Two rotors of a 5-inch quadcopter turn clockwise seen from above, and this propeller must give each about 15 N at 30,000 rpm from a motor with 0.21 N m at its peak. It sits on a flat seat 10.8 mm across, round a 5 mm shaft whose thread starts 6 mm above the seat, under a nut with an 11.5 mm flange; the motor's rim, 27.5 mm across, lies 1.5 mm below the seat, and the next rotor of equal size stands 133.8 mm away. It flies outdoors among twigs and grass, 2,400 are needed a year, and the shop makes no moulded wall under 1 mm.

Polycarbonate bends in a strike where brittle plastics shatter, and this number repays an injection mould. Filling from the centre keeps the three blades alike, and the 5.05 mm bore is drilled afterwards.

The tips reach 64.5 mm, which leaves 4.8 mm to the next disc. The blade is widest, 16 mm, at 27 mm radius, and near the tip its pitch is about 3.6 inches. I estimate 15.5 N for 0.16 N m, still to be tested.

A thinner blade would take less power, but the shop's limit keeps it at 1.15 mm near the tip. Only the trailing edge tapers to 0.5 mm. Each blade weighs about 1.1 g, centred some 31 mm out, so it pulls 0.0011 × 0.031 × 3142² = 340 N. The root therefore thickens to over 4 mm and flows into the hub with a fillet.

The hub is 7 mm high, so the nut's thread starts inside it. Three pockets from below keep its walls even.

CAD program (build123d, mm):

```python
"""Propeller CW."""

import math
from build123d import *

BLADES, HUB_D, HUB_H, HUB_BORE, HUB_DRAFT = 3, 13.4, 7, 5.05, 1
CORE_IN, CORE_OUT, CORE_ARC, CORE_H = 3.8, 5.3, 56, 5.4  # pockets in the hub's underside, between the blades' roots
BLADE_WALL, BOAT_TAIL = 1.1, 0.5  # polycarbonate is moulded 1 mm thick at least, so the blade keeps that wall and closes to its trailing edge in a short taper
BLADE_ROOT = [(5.4, 4.7, 4.7, -4.7, 1.7, 4.2, 2, 3), (6.4, 5.6, 4.9, -5.6, 1.5, 4.7, 2.2, 3), (6.7, 5.2, 4.9, -5.2, 1.6, 4, 1.6, 3),
              (7.3, 4.9, 5.1, -4.9, 1.6, 3.3, 1.1, 3)]  # the first lies in the hub, the others are the fillet from the hub to the blade
BLADE = [*BLADE_ROOT, (8.5, 4.9, 5.4, -4.9, 1.4, 2.8, 0.8, 3), (12, 5.8, 6, -5.8, 1, 2.25, 0.5, 4), (17, 6.9, 6.4, -7.1, 0.7, 1.8, 0.5, 4.5), (27, 7.3, 6.5, -7.8, 1, 1.5, 0.5, 4.5),
         (40, 6, 6.3, -6.7, 2.1, 1.3, 0.5, 4.5), (52, 4.4, 5.4, -5.3, 2.8, 1.2, 0.5, 4), (60, 2.7, 4.3, -3.9, 2.7, 1.15, 0.5, 3.5), (64.5, 0.7, 3.4, -2.5, 2.7, 1.15, 0.5, 3)]
UP = (Align.CENTER, Align.CENTER, Align.MIN)


def sector(inner, outer, angle):
    """A piece of a ring, centred on +x."""
    arcs = [Edge.make_circle(r, start_angle=-angle / 2, end_angle=angle / 2) for r in (inner, outer)]
    face = Face(Wire([*arcs, *(Edge.make_line(arcs[0] @ end, arcs[1] @ end) for end in (0, 1))]))
    return face if face.normal_at().Z > 0 else -face


def blade_point(station, along, side=0):
    """On a station's aerofoil, from its nose (0) to its tail (1): the back (side 1), the mean line (0) or the face (-1).
    The aerofoils lie on cylinders about the shaft; the two at the ends are flat."""
    r, nose, nose_z, tail, tail_z, thick, land, camber = station
    chord = math.hypot(nose - tail, nose_z - tail_z)
    wall = max(land, BLADE_WALL)
    half = side and (math.sqrt(1 - (1 - along) ** (3 * chord / wall)) * (wall - (wall - land) * along ** (chord / BOAT_TAIL)) / 2  # the wall, rounded at the nose and tapered at the tail
                     + 1.3 * (thick - wall) * math.sqrt(along) * (1 - along))  # the swell, greatest at a third of the chord
    mean = camber / 100 * chord * 4 * along * (1 - along)
    across, z = nose + (tail - nose) * along, nose_z + (tail_z - nose_z) * along + (mean + side * half) * chord / (nose - tail)
    if station in (BLADE[0], BLADE[-1]):
        return Vector(math.sqrt(r * r - max(nose, -tail) ** 2), across, z)
    return Vector(r * math.cos(across / r), r * math.sin(across / r), z)


def blade_section(station):
    """A cambered aerofoil with a round nose and a narrow land at its tail."""
    steps = [math.sin(math.pi * k / 32) ** 2 for k in range(17)]
    points = [blade_point(station, along, -1) for along in steps[:0:-1]] + [blade_point(station, along, 1) for along in steps]
    return Wire([Edge.make_spline(points, parameters=list(range(len(points)))), Edge.make_line(points[-1], points[0])])


def blade_loft(sections):
    """A solid through a section at each station; the root's fillet and the blade are each one smooth skin."""
    root = len(BLADE_ROOT)
    skins = [face for run in (sections[:2], sections[1:root + 1], sections[root:]) for face in Shell.make_loft(run).faces()]
    return Solid(Shell([Face(sections[0]), *skins, Face(sections[-1])])).fix()


hand = -1

blade, taper = blade_loft([blade_section(station) for station in BLADE]), HUB_H * math.tan(math.radians(HUB_DRAFT))
with BuildPart() as pocket:
    for z, inset in ((0, 0), (CORE_H, taper / 2)):
        with BuildSketch(Plane.XY.offset(z)) as level:
            add(sector(CORE_IN + inset, CORE_OUT - inset, CORE_ARC - 2 * math.degrees(inset / CORE_IN)))
            fillet(level.vertices(), 0.6)
    loft()
with BuildPart() as part:
    Cone(HUB_D / 2, HUB_D / 2 - taper, HUB_H, rotation=(0, 0, 180 / BLADES), align=UP)
    with PolarLocations(0, BLADES):
        add(blade)
    with PolarLocations(0, BLADES, start_angle=180 / BLADES):
        add(pocket.part, mode=Mode.SUBTRACT)
    Hole(HUB_BORE / 2)
    if hand < 0:
        mirror(about=Plane.XZ, mode=Mode.REPLACE)

result = part.part
```
